An electric push rod cocks a spring mechanism, and its rear eye turns on this pin by about 42° each time. The eye is 20 wide with a bore of 25. Beside it, 1 mm away, stands a steel arm 20 thick, which carries the pin from that side only and can be drilled or tapped to suit. The thrust is square to the pin, about 5 kN in use and 8 kN if the rod stalls. The pin goes in from the eye's other side, on the bench and with ordinary tools; in the machine a fixed plate leaves 45 there. The place is damp and the mechanism jolts when it trips. One for each set, 40 a year.

The pin is a shoulder screw in one piece, turned from 32 hexagon bar of C45, so the bar's own flats make the head. The shank is turned to 24.94, for 0.06 of play in the eye before plating. It is 21.4 long: 20 for the eye, 1 for the gap to the arm, and 0.4 so that the eye turns freely under the head. The head is 8 thick and fits the room easily. An M16 stub 18 long screws into the arm.

The stall load acts 11 from the arm: 8000 × 11 = 88 N·m. The thread's relief, 12.8 across, would see 427 MPa from that alone, too much for C45. So the shoulder has to carry it. Tightened to 25 kN, its ring of 24 by 16 stays closed up to 25,000 × 4.3 mm = 108 N·m, and the relief sees mainly the preload, 194 MPa. The pin must therefore be fitted with a torque wrench. Nothing in its shape keeps that preload: friction holds the shoulder sideways with only about 0.15 × 25 = 3.8 kN, less than the thrust in use, so thrust and jolts could work a dry thread loose. The stub therefore goes in with thread locker, which fills the thread's play and keeps it from turning. Bare C45 would also rust in the damp and bind in the eye, so the pin is zinc-plated; a coat of 0.008 leaves 0.044 of the play. The model below has the sizes before plating.

The part in build123d (millimetres):

```python
"""Actuator pin, zinc-plated; its stub goes in with thread locker."""

from build123d import *

SLIP = 0.06  # on the diameter, before plating; a coat of 0.008 leaves 0.044
POST_PIN_D = 25
TRIP_EYE_W = 20
ACTUATOR_STUB, ACTUATOR_PIN_HEAD = (16, 18), (32, 8)
COARSE = {4: 0.7, 5: 0.8, 6: 1, 8: 1.25, 10: 1.5, 12: 1.75, 16: 2, 20: 2.5, 24: 3}  # ISO 261 pitches


def outline(points, plane=Plane.XY):
    """A closed sketch through points; a third number rounds that corner, or chamfers it if it is negative."""
    with BuildSketch(plane) as sketch:
        Polygon(*[p[:2] for p in points], align=None)
        for x, y, size in (p for p in points if any(p[2:])):
            (fillet if size > 0 else chamfer)(sketch.vertices().sort_by_distance((x, y, 0))[0], abs(size))
    return sketch.sketch


def turned(*points, mode=Mode.ADD):
    """Revolves a half section of (radius, z) points about Z."""
    revolve(outline(points, Plane.XZ), Axis.Z, mode=mode)


def shoulder(thin, thick, z, way, root, pitch=0):
    """Points of a half section from the thin radius to the thick one; way leads from the shoulder to the thin side."""
    if pitch:
        relief = thin - 0.8 * pitch
        return [(thin, z + way * 2.8 * pitch), (relief, z + way * 2 * pitch), (relief, z), (thick, z, -0.5)]
    if thick - thin < 2:
        return [(thin, z), (thick, z - way * 2)]
    return [(thin, z, root), (thick, z, -1)] if thick - thin > 4 else [(thin, z, min(root, 0.8)), (thick, z, -0.5)]


def shouldered(start, *steps, lead=2, root=2):
    """A shaft along Z in steps of (diameter, end), or (diameter, end, pitch) for a thread with its relief; a plain shoulder has a lead-in and a root radius, but a relief ends in a sharp corner."""
    points = [(0, start), (steps[0][0] / 2, start, -lead)]
    for (d, z, *pitch), (next_d, _, *next_pitch) in zip(steps, steps[1:]):
        points += shoulder(d / 2, next_d / 2, z, -1, root, *pitch) if d < next_d else shoulder(next_d / 2, d / 2, z, 1, root, *next_pitch)[::-1]
    turned(*points, (steps[-1][0] / 2, steps[-1][1], -lead), (0, steps[-1][1]))


def hexagon(flats, start, end, mode=Mode.ADD):
    with BuildSketch(Plane.XY.offset(start)) as sketch:
        RegularPolygon(flats / 2, 6, major_radius=False)
    extrude(sketch.sketch, end - start, mode=mode)


length = TRIP_EYE_W + 1.4
d = POST_PIN_D
stub = ACTUATOR_STUB
head = ACTUATOR_PIN_HEAD

with BuildPart() as pin:
    shouldered(-stub[1], (stub[0], 0, COARSE[stub[0]]), (d - SLIP, length + 2), lead=1.2)
    hexagon(head[0], length, length + head[1])

result = pin.part
```
